Passenger benches in a small shuttle stand on sloping legs, four to a bench. Design one leg.

Datum: the centre of its foot, on the top face of an 8 mm steel foot plate.

- The upper end meets a horizontal face 272 mm higher, centred 143 mm further outboard.
- That face is the underside of a box tube 40 mm wide, flat over the middle 32 mm. At half of the legs a 33.7 mm tube ends flush in it.
- Both neighbours are structural steel.
- Worst load on one leg: 2,200 N downward together with 400 N fore and aft at the top, from a full bench in an emergency stop.
- Wet shoes and cleaning water reach it.
- 800 a year.

The leg leans 27.7° and is 307 mm long between its centres. Fore-and-aft load bends it between two fixed ends: 400 N x 307 / 2 = 61 N m. A round tube takes bending and thrust equally well in any direction and needs only two saw cuts.

I choose 28 x 3 mm in S355. Bending gives 46 MPa and thrust 11 MPa, far below yield, so strength doesn't set the size. The diameter comes from the upper face: cut at this angle, the tube is 31.6 mm across and just stays on the 32 mm flat. The 3 mm wall suits the weld to the 8 mm foot, which draws off much heat. Both ends are mitred parallel, so they lie flat on their neighbours and one saw setting serves for both. S355 rusts where water reaches it, so the leg is painted with its bench after welding.

The part in build123d (millimetres):

```python
"""Seat strut. The origin is the centre of its foot, and z runs up the tube's axis, not upright: set on its foot plate, the strut leans 27.7 degrees toward +x, which is outboard."""

from build123d import *

FRAME_Z = 215
FLOOR_T = 3
FLOOR_Z = FRAME_Z + FLOOR_T
SEAT_Z = 578
CUSHION_H = 70
HIP_X = 575
HIP_Z = 868
HIP_KNEE = -62
HIP_BACK = 300
SEAT_BLOCK = (40, 80, 2)
STRUT_TUBE = (28, 3)
STRUT_FOOT_X = 432
SEAT_FOOT = (84, 170, 8)
Z = Vector(0, 0, 1)


def across(half):
    """Points on the left side, then back along their images on the right."""
    return half + [Vector(-p.X, p.Y, p.Z) for p in half[::-1]]


def tube_section(d, wall, plane=Plane.XY):
    return Face(Wire.make_circle(d / 2, plane), [Wire.make_circle(d / 2 - wall, plane)])


STRUT_FOOT = Vector(STRUT_FOOT_X, 0, FLOOR_Z + SEAT_FOOT[2])


def hip_path(narrow=0):
    """Centre line of the bench's hip rail. Its first point is the centre of the strut's upper end."""
    return across([Vector(HIP_X - narrow, y, z) for y, z in ((0, SEAT_Z - SEAT_BLOCK[1]), (0, SEAT_Z + CUSHION_H), (HIP_KNEE, HIP_Z), (HIP_BACK, HIP_Z))])


def strut_size(narrow=0):
    """Its length and its lean."""
    span = hip_path(narrow)[0] - STRUT_FOOT
    return span.length, span.get_angle(Z)


narrow = 0

length, lean = strut_size(narrow)
with BuildPart() as strut:
    extrude(tube_section(*STRUT_TUBE, Plane.XY.offset(-20)), length + 40)
    split(bisect_by=Plane(Rot(0, -lean, 0)))
    split(bisect_by=Plane(Pos(0, 0, length) * Rot(0, -lean, 0)), keep=Keep.BOTTOM)

result = strut.part
```
